Behind the blade of our tile saw something has to carry the clear guard, and the tile passes it on both sides, so it must run inside the 2 mm cut. Datum: blade centre plane, table top, arbor. The arbor is 56 mm below the table top and the blade is 180 mm in diameter. The guard hangs on an M5 bolt with a 4.48 mm shank, 94.5 mm behind the arbor. Its height must be adjustable from 32 to 55 mm above the table and held there by two 15 mm spacers squeezed from both sides. Two bosses for 4.2 mm screws, 9 mm below the table top, stand 30 and 48 mm left of the blade, also 94.5 mm behind the arbor. The table plate's underside is 6.5 mm above them. Round the blade the table is open from 3 mm left of the blade's centre plane to 7.5 mm right of it, and back to 111 mm behind the arbor. The guard weighs about 0.1 kg, but it gets knocked. Wet; 20,000 a year.

To run in a 2 mm cut I use 1.5 mm sheet, with 0.25 mm free on each side. So thin a fin has to spring back after a knock, hence hard stainless 301. It's blanked with its slots, then bent once across the grain, with an inside radius of 6 mm (four thicknesses) because hard strip cracks on a tight bend.

The foot runs left under the table to the bosses; 1.5 mm of sheet and a 3.5 mm screw head fit in the 6.5 mm there. Its holes are slots with 1 mm of travel each way, to set the fin in line with the blade.

The upright is 27 mm wide, which gives the spacers full bearing, and its lower front corner stays 3.6 mm clear of the blade's circle. A slot 5.3 mm wide and 27.5 mm long gives the bolt its 23 mm of travel, and its ends are the stops.

CAD program (OpenSCAD, mm):

```openscad
/*
Guard support.

x runs to the right, y to the rear, z up from the bench. The blade's centre plane
is x = 9, the table top z = 171, and the arbor lies at y = 41, z = 115.
*/

$fn = 96;
eps = 0.01;

BLADE_X = 9;
KNIFE_T = 1.5;
KNIFE_Y = [122, 149];
KNIFE_FOOT = 162;
KNIFE_TOP = 234;
KNIFE_END = -48;
KNIFE_R = 4 * KNIFE_T;
KNIFE_HOLE = 4.5;
KNIFE_SET = 1;  // slots set it in line with the blade
KNIFE_SCREWS = [for (x = [-39, -21]) [x, (KNIFE_Y[0] + KNIFE_Y[1]) / 2]];
PIVOT_Y = (KNIFE_Y[0] + KNIFE_Y[1]) / 2;
PIVOT_Z = 211;
GUARD_LIFT = [-8, 15];

KNIFE_SLOT = [PIVOT_Z + GUARD_LIFT[0] - 2.24, PIVOT_Z + GUARD_LIFT[1] + 2.24, 5.3];  // ends for the bolt's 4.48 shank, width

t = KNIFE_T;
x = BLADE_X + KNIFE_T / 2;
z = KNIFE_FOOT;
end = KNIFE_END;
corner_r = 2;

function arc(c, r, from, to, n = $fn / 4) =
    [for (i = [0 : n]) let (a = from + (to - from) * i / n) c + r * [cos(a), sin(a)]];

// Slot along x, centred, with its length over the round ends
module slot(length, width) {
    hull()
        for (s = [-1, 1])
            translate([s * (length - width) / 2, 0])
                circle(d = width);
}

// Waste outside a rounded corner at the origin
module corner(r) {
    difference() {
        translate([-eps, -eps])
            square(r + eps);
        translate([r, r])
            circle(r);
    }
}

module profile() {
    bend = [x - t - KNIFE_R, z + t + KNIFE_R];
    polygon(concat(
        [[end, z]],
        arc(bend, KNIFE_R + t, -90, 0),
        [[x, KNIFE_TOP], [x - t, KNIFE_TOP]],
        arc(bend, KNIFE_R, 0, -90),
        [[end, z + t]]
    ));
}

module support() {
    width = KNIFE_Y[1] - KNIFE_Y[0];
    difference() {
        translate([0, KNIFE_Y[1], 0])
            rotate([90, 0, 0])
                linear_extrude(width)
                    profile();

        translate([0, PIVOT_Y, 0])
            for (m = [0, 1])
                mirror([0, m, 0]) {
                    // top of the upright
                    translate([x - t - eps, -width / 2, KNIFE_TOP])
                        rotate([90, 0, 90])
                            linear_extrude(t + 2 * eps)
                                mirror([0, 1])
                                    corner(corner_r);
                    // end of the foot
                    translate([end, -width / 2, z - eps])
                        linear_extrude(t + 2 * eps)
                            corner(corner_r);
                }
    }
}

module pivot_slot() {
    low = KNIFE_SLOT[0];
    high = KNIFE_SLOT[1];
    width = KNIFE_SLOT[2];
    translate([BLADE_X, PIVOT_Y, (low + high) / 2])
        rotate([90, 0, 90])
            linear_extrude(2 * t, center = true)
                rotate(90)
                    slot(high - low, width);
}

module screw_slots() {
    for (p = KNIFE_SCREWS)
        translate([p[0], p[1], z - eps])
            linear_extrude(t + 2 * eps)
                slot(2 * KNIFE_SET + KNIFE_HOLE, KNIFE_HOLE);
}

difference() {
    support();
    pivot_slot();
    screw_slots();
}
```
